A lifter for glass sheets hangs on a two-leg wire rope sling. Each leg ends in a shackle, and this part joins that shackle to the frame.

Datum: the centre of the shackle's bolt.
- Shackle: 12 mm bolt, jaw 17 mm wide with a 3 mm washer on each side, 48 mm from bolt to crown. The rope's thimble, 11 mm thick, lies in the crown.
- Frame: a pipe of 32 × 3 mm, its top 23 mm below the bolt, sloping down by 5.5° away from the lifter's middle. The part is welded on it.
- Load: up to 2.6 kN, 13° from plumb toward the middle. It also leans 12° across the plate, away from the glass: the glass's weight lies 68 mm in front of the part, so the loaded lifter tips until it hangs plumb.
- The shackle swings freely on its bolt.
- Make 300 a year.

The jaw less its two washers leaves 11 mm, so a 10 mm plate fits with 1 mm of play and keeps the shackle centred. S235 is ample: the bolt bears with 2,600 / (12 × 10) = 22 MPa, and the section beside the hole sees 2,600 / ((40 − 13) × 10) = 10 MPa. The pull across the plate, 2,600 × sin 12° = 540 N at the crown, bends that section with 540 × 48 / (27 × 10² / 6) = 58 MPa more. That makes 68 MPa, against a yield of 235.

The top is rounded to 20 mm about the 13 mm hole. That leaves 28 mm up to the shackle's crown, room enough for the 11 mm thimble.

The weak neighbour is the pipe's 3 mm wall. The foot is therefore 102 mm long, from 20 mm on the middle's side to 82 mm outward, and spreads the pull along the pipe. The pull across the plate also tips the foot with 540 × 71 = 38,000 N mm. Shared along the foot, that bends the wall with 38,000 / (2 × 102 × 3² / 6) = 124 MPa, on top of the straight pull; the pipe is S355. The foot must be welded along both sides, since a weld on one side alone would work as a hinge. It is cut at the pipe's slope so that it seats along its whole length. The outline is laser-cut, and the hole is drilled to give the bolt a clean bearing.

The model, in build123d:

```python
"""Lug. Sling lug with its origin in the shackle's hole; the long heel spreads the load along the bow, which is the frame's pipe."""

from math import acos, atan2, cos, degrees, hypot, radians, sin, tan
from build123d import *

PIPE_D = 32
LEG_X = 635
BOW_CORNER_Z = 172
BOW_SLOPE = 5.5
LUG_T, LUG_X, LUG_Z, LUG_R, LUG_HOLE, LUG_END, LUG_HEEL = 10, 218, 251, 20, 13, 300, 242


def bow_skin(x, side):
    """Height of the bow's upper (1) or lower (-1) line at x, both counted from the middle of the lifter's carrier tube, not from the hole."""
    return BOW_CORNER_Z + (LEG_X - x) * tan(radians(BOW_SLOPE)) + side * PIPE_D / 2 / cos(radians(BOW_SLOPE))


toe, heel = -LUG_R, LUG_END - LUG_X
top = LUG_HEEL - LUG_Z
lean = atan2(top, heel) + acos(LUG_R / hypot(heel, top))
with BuildPart() as lug:
    with BuildSketch() as outline:
        with BuildLine():
            Polyline((toe, 0), (toe, bow_skin(LUG_X + toe, 1) - LUG_Z), (heel, bow_skin(LUG_END, 1) - LUG_Z),
                     (heel, top), (LUG_R * cos(lean), LUG_R * sin(lean)))
            CenterArc((0, 0), LUG_R, degrees(lean), 180 - degrees(lean))
        make_face()
        fillet(outline.vertices().group_by(Axis.X)[-1].sort_by(Axis.Y)[-1], 8)
    extrude(amount=LUG_T)
    Hole(LUG_HOLE / 2)

result = lug.part
```
